In a toy's drive this small lever lets a gear turn forwards but blocks it in reverse. With the gear's axis as origin, the lever swings on a 1.5 mm steel pin at (6.4, -5.3) between faces 2.1 mm apart, and rests on a fixed 2 mm round peg centred at (9, -6.7). Acetal stop pins on the gear reach 5.5 mm from the axis: forwards they come over the lever from above and must push it aside within 20 degrees, twice a turn at 900 rpm, while in reverse a pin's flat side arrives at x = 0.9, below the axis, and pushes toward the pivot with up to 24 N. A compression spring, 2 mm outside, of 0.15 mm wire, stands at x = 3.2 on a floor at y = -10.1, is 5.5 mm long when free, and must stay attached to the lever during assembly; 200,000 a year.

The blocking load should run straight along the lever, not bend it. So the nose is a square end at x = 0.9, 5.5 mm from the pivot, and the 24 N presses on a section 1.9 x 1.8 mm, about 7 MPa.

The stop pin meets the nose slightly above the pivot's height, so the push also turns the tail down onto the fixed peg. The lever cannot slip out from under load.

Its top lies 3.8 mm below the gear's axis. A passing pin therefore presses the nose down 1.7 mm, some 18 degrees, inside the allowed swing.

Nylon is tough under repeated blows and runs well against acetal. The 3.3 mm boss leaves 0.84 mm round a free 1.62 mm bore. Width is 1.8 mm in the 2.1 mm gap.

A peg underneath, 1.8 mm at its root, grips the spring's 1.7 mm end coil, and tapers so that the spring pushes on easily. So small a coil is wound to some 0.05 mm either way: a 1.72 mm root, with 0.02 mm of grip, would lose its hold on the wider springs, and these could drop off during assembly. At 1.8 mm, the lever's full width, the root still grips a 1.75 mm coil by 0.05 mm. The mould parts through this peg, so no slide is needed.

The model, in CadQuery:

```python
"""Pawl. About its pivot. Reversed, a stop pin meets the nose and presses the tail on the fixed peg."""

import cadquery as cq

COIL_PRESS = 0.05  # on the radius, so that the root grips the widest coil too
PIN_PLAY = 0.12
PAWL_PIN_D, PAWL_BOSS_D = 1.5, 3.3
STOP_PIN_D = 1.8
PAWL_AT = (6.4, -5.3)
PAWL_W = 1.8
PAWL_TOP = -3.8
PAWL_BOTTOM = -5.7
PAWL_TAIL = 9.6
SPRING_Y = 3.2
SPRING_D = 2
SPRING_WIRE = 0.15


def bore(d, z0, z1, lead=0.15):
    """A hole with a lead-in at both ends."""
    return (
        cq.Workplane("XZ")
        .polyline([(0, z0), (d / 2 + lead, z0), (d / 2, z0 + lead), (d / 2, z1 - lead), (d / 2 + lead, z1), (0, z1)])
        .close()
        .revolve(360, (0, 0), (0, 1))
    )


y, z = PAWL_AT
nose = STOP_PIN_D / 2
pawl = (
    cq.Workplane("XY")
    .polyline([
        (nose - y, PAWL_BOTTOM - z),
        (PAWL_TAIL - y, PAWL_BOTTOM - z),
        (PAWL_TAIL - y, PAWL_BOTTOM + 1 - z),
        (0, PAWL_TOP - z),
        (nose - y, PAWL_TOP - z),
    ])
    .close()
    .extrude(PAWL_W)
    .edges("|Z and (<X or >X)")
    .fillet(0.2)
)
boss = cq.Workplane("XY").circle(PAWL_BOSS_D / 2).extrude(PAWL_W)

# its root grips the spring's end coil
grip = SPRING_D / 2 - SPRING_WIRE + COIL_PRESS
root = (
    cq.Workplane("XY", origin=(SPRING_Y - y, PAWL_BOTTOM - z, PAWL_W / 2))
    .polyline([(0, 0), (grip, 0), (grip, -0.4), (grip - 0.3, -1), (0, -1)])
    .close()
    .revolve(360, (0, 0), (0, 1))
)

result = pawl.union(boss).union(root).cut(bore(PAWL_PIN_D + PIN_PLAY, 0, PAWL_W))
```
